Join a small control surface to the fixed tail of a drone so that it can swing ±25° for thousands of cycles.

- The two facing edges are 2 mm apart, with the hinge line midway.
- Each edge has a slit at mid-thickness: 0.7 wide, 6 deep, 89 long, facing the other.
- The servo's rod can push or pull the surface with about 40 N across the joint, on a horn 13 mm from the hinge line.
- No free play: the surface must not flutter. Little resistance to turning, since the servo is small.
- Sun, rain and dust reach the gap.
- Both printed plastic edges can be glued.
- 120 a year.

A pin hinge would bring play and several small parts. A strip of hard polyurethane sheet, glued into both slits, has neither, and a knife cuts it to size.

The strip is 0.5 mm thick, so a 0.7 mm slit leaves 0.1 mm a side for glue. It is 13 mm wide against 14 mm between the slits' floors: 5.5 mm is held in each edge, with 0.5 mm to spare at the bottom. Its length is 88 mm, 1 mm less than the slit.

Strength is no issue. With 40 N over 5.5 x 88 mm, one face of the glue sees 0.08 MPa.

Bending decides the material. At 25° the free 2 mm curves to a radius of 2 / 0.436 = 4.6 mm. A sheet 0.5 mm thick stretches by over 5 % on the outside, too much for a stiff plastic. The loose fibres of a fabric would slide instead, but they bear no push: when the rod pulls the surface towards the fixed tail, they would buckle and let it move by up to 2 mm. That is play, and could end in flutter.

Polyurethane of Shore 60D, with a modulus of about 200 MPa, bears the stretch. The strip's section has I = 88 x 0.5³ / 12 = 0.92 mm⁴. Pressed together, the free 2 mm would buckle at about π² x 200 x 0.92 / 2² = 450 N, against 40 N. Turning it by 25° takes 200 x 0.92 x 0.436 / 2 = 40 N mm, or 3 N of the rod's 40 N. Glue must stay out of the gap, where it would stiffen the strip, and the sheet must be a polyether grade stabilised against sun, since polyester grades break down in warm, wet weather.

The model, in CadQuery:

```python
"""Inner tail hinge."""

import cadquery as cq

STRIP_W = 13
STRIP_T = 0.5
TAIL_ROWS = [(24, -1010, -1123, 13.5), (124, -1019, -1123, 13), (260, -1069, -1140, 9)]  # span, leading edge, hinge, thickness
TAIL_HORNS = {"inner": 112, "outer": 152}


def strip_span(which, more=0):
    """Where a tail hinge strip begins and ends, from its horn."""
    a, b = TAIL_ROWS[:2] if which == "inner" else TAIL_ROWS[1:]
    return a[0] + 6 - more - TAIL_HORNS[which], b[0] - 6 + more - TAIL_HORNS[which]


length = strip_span("inner")[1] - strip_span("inner")[0]

result = cq.Workplane("XY").box(STRIP_W, length, STRIP_T, centered=(True, False, True))
```
